The last housing of a robot's wrist swings about the bend axis and carries the tool drive. From the wrist centre, the bend reducer's 270 mm flange seats 83 mm to the far side, with sixteen M8 screws on a 248 mm circle, and its body ends at 148 mm. The tool reducer seats 200 mm forward: pilot 170 mm, 34 mm deep, flange 232 mm, twelve M8 screws on a 208 mm circle. On the near side, three spur gears of 66 mm run 102 to 118 mm out, on axes 0, 62 and 124 mm forward. Two bearing carriers, 62 mm in diameter, seat 92 mm out on the first and last of these axes. Inward of the last one, two mitre gears, 58 mm across, turn the drive into the tool axis; each ends 40 mm from where the axes cross. The link inside has a radius of 70 mm, growing to 105 mm near the bend reducer. The joints peak at 7,250 and 3,780 N m with 350 kg on the tool. Seal it against coolant. 300 a year.

Three machined chambers on three different sides have to keep their places to each other under 350 kg, so they are one ductile iron casting. It is poured in a package of sand cores, which spares the drum and the gear case any draft.

The drum is 302 mm outside round the 270 mm bore, which leaves a 16 mm wall for the screws of an end cover. The bore itself centres the bend reducer.

The front barrel is 236 mm across, just over the tool reducer's flange. Its rear is a cone that starts 87 mm from the bend axis in the middle and falls back where the link inside widens. A round nose across it, 76 mm thick, houses the mitre gears and clears the link's 70 mm radius by 16 mm.

On the near side a flat case holds the gears. Its floor is 17 mm thick, so the carriers' bores are long enough to seal on an O-ring, and a reamed hole between them takes the idler's pin. A flat cover closes it at 130 mm.

The part in CadQuery (millimetres):

```python
"""Tilt housing."""

import math
import cadquery as cq


class Bolts:
    def __init__(self, size, points, grip, length):  # grip: what the screw clamps
        self.size, self.points, self.grip, self.length = size, points, grip, length


def ring(circle, count, start=0):
    return [(circle / 2 * math.cos(a), circle / 2 * math.sin(a)) for a in (math.radians(start + 360 * k / count) for k in range(count))]


def about_x(half):
    return half + [(x, -y) for x, y in half[::-1]]


DRAFT = 1.5  # degrees
STOCK = 3  # on cast faces that are machined
LEAD_ANGLE, PILOT_LEAD, SEAL_LEAD = 30, 1, 2  # lead-in of milled bores: its length at a pilot or seat, and where an O-ring goes in
LEAD_SLOPE = math.tan(math.radians(LEAD_ANGLE))
PITCH = {5: 0.8, 6: 1, 8: 1.25}
ZERO = 10
ZERO_DEPTH = 12
WRIST_CASE_BOLTS = Bolts(8, ring(248, 16, 11.25), 16, 35)
FLANGE_CASE_BOLTS = Bolts(8, ring(208, 12, 15), 16, 30)
NECK_ZERO = -80
DRUM_R, DRUM_NEAR, DRUM_FAR, DRUM_BORE, DRUM_THROAT = 151, 64, 152, 270, 232  # the bore is the pilot of the bend reducer's flange
DRUM_SEAT = 83
BRIDGE_Z, BRIDGE_X, BRIDGE_R = 168, 62, 26
BARREL_FACE = 200
BARREL_POCKET = (170, 35)
BARREL = [(0, 87), (28, 96, 20), (42, 124), (100, 152, 6), (118, 174, 10), (118, BARREL_FACE), (0, BARREL_FACE)]
SIDE_CASE, SIDE_CASE_ROOM = (272, 166, 36, 42), (228, 126, 22, 48)
SIDE_CASE_IN, SIDE_CASE_FLOOR, SIDE_CASE_FACE, SIDE_COVER_THICK = -75, -92, -130, 8
WRIST_COVER_BOLTS = Bolts(5, about_x([(170, 25), (140, 73), (88, 73), (36, 73), (-16, 73), (-62, 68), (-82, 25)]), SIDE_COVER_THICK, 16)
DRUM_COVER_BOLTS = Bolts(5, ring(288, 8, 22.5), 8, 16)
PIN_LUG, PIN_HOLES = (64, 60, 12, 168, 96), [(152, 112), (186, 112)]  # takes a fixture
CROSS_OFFSET, NOSE_R, NOSE_ROOM = 124, 38, 32
TRUNNION_BORE = 62
TRUNNION_BOLTS = Bolts(6, [(0, 41), (0, -41)], 8, 20)
POINTER_SEAT, POINTER_Z = 121, 186  # points at the flange's zero hole
POINTER_BOLTS = Bolts(5, [(13, 0), (-13, 0)], 5, 12)


def rounded_slab(box, y0, y1):
    """A block with rounded corners, its outline given in (z, x)."""
    a, b, r, z, *x = box
    return (
        cq.Workplane("ZX", origin=(x[0] if x else 0, y0, z))
        .rect(a, b)
        .extrude(y1 - y0)
        .edges("|Y")
        .fillet(r)
    )


def turned(plane, profile, origin=(0, 0, 0)):
    """Revolves points about the workplane's y."""
    return cq.Workplane(plane, origin=origin).polyline(profile).close().revolve(360, (0, 0, 0), (0, 1, 0))


def tap_depth(bolts):
    return bolts.length - bolts.grip + 3 * PITCH[bolts.size]


def drilled(plane, origin, points, d, depth):
    """Holes from a workplane; a negative depth runs against its normal."""
    return cq.Workplane(plane, origin=origin).pushPoints(points).circle(d / 2).extrude(depth)


# barrel
section = cq.Sketch().polygon([p[:2] for p in BARREL + BARREL[:1]])
for x, y, *radius in BARREL:
    if radius:
        section.reset().vertices(cq.selectors.NearestToPointSelector((x, y, 0))).fillet(radius[0])
section.reset()
barrel = cq.Workplane("XZ").placeSketch(section).revolve(360, (0, 0, 0), (0, 1, 0))

# nose
nose = (
    cq.Workplane("ZX", origin=(0, SIDE_CASE_IN - 5, CROSS_OFFSET))
    .circle(NOSE_R)
    .extrude(22 - (SIDE_CASE_IN - 5))
    .faces(">Y")
    .edges()
    .fillet(14)
)

# drum and its bridge to the barrel, in (z, x)
tangent = math.atan2(BRIDGE_X, BRIDGE_Z) + math.acos((DRUM_R - BRIDGE_R) / math.hypot(BRIDGE_Z, BRIDGE_X))
c, s = math.cos(tangent), math.sin(tangent)
c_mid, s_mid = math.cos(tangent / 2), math.sin(tangent / 2)
drum = (
    cq.Workplane("ZX", origin=(0, DRUM_NEAR, 0))
    .moveTo(BRIDGE_Z + BRIDGE_R, -BRIDGE_X)
    .lineTo(BRIDGE_Z + BRIDGE_R, BRIDGE_X)
    .threePointArc(
        (BRIDGE_Z + BRIDGE_R * c_mid, BRIDGE_X + BRIDGE_R * s_mid),
        (BRIDGE_Z + BRIDGE_R * c, BRIDGE_X + BRIDGE_R * s),
    )
    .lineTo(DRUM_R * c, DRUM_R * s)
    .threePointArc((-DRUM_R, 0), (DRUM_R * c, -DRUM_R * s))
    .lineTo(BRIDGE_Z + BRIDGE_R * c, -BRIDGE_X - BRIDGE_R * s)
    .threePointArc(
        (BRIDGE_Z + BRIDGE_R * c_mid, -BRIDGE_X - BRIDGE_R * s_mid),
        (BRIDGE_Z + BRIDGE_R, -BRIDGE_X),
    )
    .close()
    .extrude(DRUM_FAR + STOCK - DRUM_NEAR)
)
slope = (
    cq.Workplane("YZ")
    .polyline([(DRUM_FAR + 4, 150), (119, BARREL_FACE), (DRUM_FAR + 4, BARREL_FACE)])
    .close()
    .extrude(120, both=True)
)

# seat of the pointer, a drafted boss
pointer_boss = (
    cq.Workplane("YZ", origin=(POINTER_SEAT - 20, 0, POINTER_Z))
    .placeSketch(cq.Sketch().rect(48, 26).vertices().fillet(5))
    .extrude(20, taper=DRAFT)
)

housing = (
    barrel.union(nose)
    .union(drum.cut(slope))
    .union(rounded_slab(SIDE_CASE, SIDE_CASE_FACE, SIDE_CASE_IN))
    .union(pointer_boss)
    .union(rounded_slab(PIN_LUG, SIDE_CASE_IN - 3, SIDE_CASE_IN + 11))
)

# rooms and bores
housing = housing.cut(drilled("ZX", (0, -45, CROSS_OFFSET), [(0, 0)], 2 * NOSE_ROOM, 51))
pocket_r, pocket_floor = BARREL_POCKET[0] / 2, BARREL_FACE - BARREL_POCKET[1]
housing = housing.cut(turned("XZ", [
    (0, CROSS_OFFSET),
    (NOSE_ROOM - 0.5, CROSS_OFFSET),
    (NOSE_ROOM - 0.5, pocket_floor),
    (pocket_r, pocket_floor),
    (pocket_r, BARREL_FACE - PILOT_LEAD),
    (pocket_r + PILOT_LEAD * LEAD_SLOPE, BARREL_FACE),
    (0, BARREL_FACE),
]))
housing = housing.cut(turned("XY", [
    (0, DRUM_NEAR),
    (DRUM_THROAT / 2, DRUM_NEAR),
    (DRUM_THROAT / 2, DRUM_SEAT),
    (DRUM_BORE / 2, DRUM_SEAT),
    (DRUM_BORE / 2, DRUM_FAR - SEAL_LEAD),
    (DRUM_BORE / 2 + SEAL_LEAD * LEAD_SLOPE, DRUM_FAR),
    (DRUM_R + 15, DRUM_FAR),
    (DRUM_R + 15, DRUM_FAR + 2 * STOCK),
    (0, DRUM_FAR + 2 * STOCK),
]))
housing = housing.cut(rounded_slab(SIDE_CASE_ROOM, SIDE_CASE_FACE, SIDE_CASE_FLOOR))
for z in (0, CROSS_OFFSET):
    housing = housing.cut(turned("XY", [
        (0, -44),
        (TRUNNION_BORE / 2, -44),
        (TRUNNION_BORE / 2, SIDE_CASE_FLOOR + SEAL_LEAD),
        (TRUNNION_BORE / 2 + SEAL_LEAD * LEAD_SLOPE, SIDE_CASE_FLOOR),
        (0, SIDE_CASE_FLOOR),
    ], (0, 0, z)))

# tapped and reamed holes
floor_thick = SIDE_CASE_IN - SIDE_CASE_FLOOR
for holes in [
    ("YZ", (POINTER_SEAT, 0, POINTER_Z), POINTER_BOLTS.points, POINTER_BOLTS.size, -tap_depth(POINTER_BOLTS)),
    ("ZX", (0, DRUM_SEAT, 0), WRIST_CASE_BOLTS.points, WRIST_CASE_BOLTS.size, DRUM_NEAR - DRUM_SEAT),
    ("ZX", (0, DRUM_FAR, 0), DRUM_COVER_BOLTS.points, DRUM_COVER_BOLTS.size, -tap_depth(DRUM_COVER_BOLTS)),
    ("XY", (0, 0, BARREL_FACE), FLANGE_CASE_BOLTS.points, FLANGE_CASE_BOLTS.size, -tap_depth(FLANGE_CASE_BOLTS)),
    ("ZX", (0, SIDE_CASE_FACE, 0), WRIST_COVER_BOLTS.points, WRIST_COVER_BOLTS.size, tap_depth(WRIST_COVER_BOLTS)),
    ("ZX", (0, SIDE_CASE_FLOOR, 0), TRUNNION_BOLTS.points, TRUNNION_BOLTS.size, floor_thick),
    ("ZX", (0, SIDE_CASE_FLOOR, CROSS_OFFSET), TRUNNION_BOLTS.points, TRUNNION_BOLTS.size, floor_thick),
    ("ZX", (0, SIDE_CASE_FLOOR, CROSS_OFFSET / 2), [(0, 0)], 20, floor_thick),
    ("ZX", (0, SIDE_CASE_IN - 3, 0), PIN_HOLES, 12, 14),
    ("ZX", (0, SIDE_CASE_FACE, NECK_ZERO), [(0, 0)], ZERO, SIDE_CASE_IN - SIDE_CASE_FACE),
    ("YZ", (POINTER_SEAT, 0, POINTER_Z), [(0, 0)], ZERO, -ZERO_DEPTH),
]:
    housing = housing.cut(drilled(*holes))

result = housing
```
